In the lift of a 600 kg warehouse robot, levers stand in pairs on two steel shafts 31.75 mm across, and each pair holds a 16 mm joint pin between its ends. The pin's axis is 65 mm from the shaft's. Its head, 23 mm across, lies on the pair's outer face and has a notch 13 mm from the pin's axis, toward the shaft, for an M4 screw head that stops it turning. The worst pair takes 6.8 kN square to the lever, so one lever takes 3.4 kN. The base comes within 28 mm of the shaft's axis and 25 mm of the pin's. 14,000 levers a year, all alike.

At 14,000 a year the lever should be a flat blank with no forming. It is laser-cut from 9.5 mm S355, which can be welded to the shaft.

The blank tapers from a 25 mm radius round the shaft to 16 mm round the pin, inside both room limits. At the shaft's surface, 49 mm from the pin, the section is 46 mm deep: 3,400 × 49/(9.53 × 46²/6) = 50 MPa. The pin bears on its eye with 3,400/(16 × 9.53) = 22 MPa.

The shaft hole has 0.2 mm of play so that the levers slide on before welding. The 16 mm eyes are reamed only afterwards, each pair in line, because the weld's pull would otherwise skew the pin. Every lever gets the M4 thread at 13 mm from the eye, though only the outer one of a pair uses it. That keeps it to one part.

CAD program (build123d, mm):

```python
"""Rocker arm."""

from math import sqrt
from build123d import *

SIDES = (1, -1)
T_10 = 9.53
LEAD_IN = 0.5  # chamfer at the mouth of a fitted bore
ARM_R = 65
ROCKER_D = 31.75
ARM_HUB_R = 25
EYE_R = 16
PIN_D = 16
KEEPER_R = 13


def turned(*profile):
    """A solid of revolution about z from points (diameter, z)."""
    with BuildPart() as part:
        with BuildSketch(Plane.XZ):
            Polygon(*[(d / 2, z) for d, z in profile], align=None)
        revolve(axis=Axis.Z)
    return part.part


def holes(points, d, z=0):
    """Through holes along z."""
    with BuildPart() as part:
        with Locations(*[(x, y, z) for x, y in points]):
            Cylinder(d / 2, 100)
    return part.part


def fitted_holes(points, d, z):
    """Reamed or bored through holes, with a lead-in at z."""
    tool = turned((0, -60), (d, -60), (d, -LEAD_IN), (d + 2 * LEAD_IN, 0), (0, 0))
    return [Pos(x, y, z) * tool for x, y in points]


def lever(big, small, length):
    """Two round ends joined by tangents; the big one is on the origin."""
    sine = (big - small) / abs(length)
    dx, dy = sine * length / abs(length), sqrt(1 - sine * sine)
    with BuildSketch() as sketch:
        with BuildLine():
            for way in SIDES:
                Line((big * dx, way * big * dy), (length + small * dx, way * small * dy))
            ThreePointArc((big * dx, big * dy), (-big * length / abs(length), 0), (big * dx, -big * dy))
            ThreePointArc((length + small * dx, small * dy), (length + small * length / abs(length), 0), (length + small * dx, -small * dy))
        make_face()
    return sketch.sketch


def arm_blank():
    with BuildSketch() as sketch:
        add(lever(ARM_HUB_R, EYE_R, ARM_R))
        Circle(ROCKER_D / 2 + 0.1, mode=Mode.SUBTRACT)
    return sketch.sketch


with BuildPart() as part:
    extrude(arm_blank(), T_10)
    add(fitted_holes([(ARM_R, 0)], PIN_D, T_10), mode=Mode.SUBTRACT)
    add(holes([(ARM_R - KEEPER_R, 0)], 4), mode=Mode.SUBTRACT)

result = part.part
```
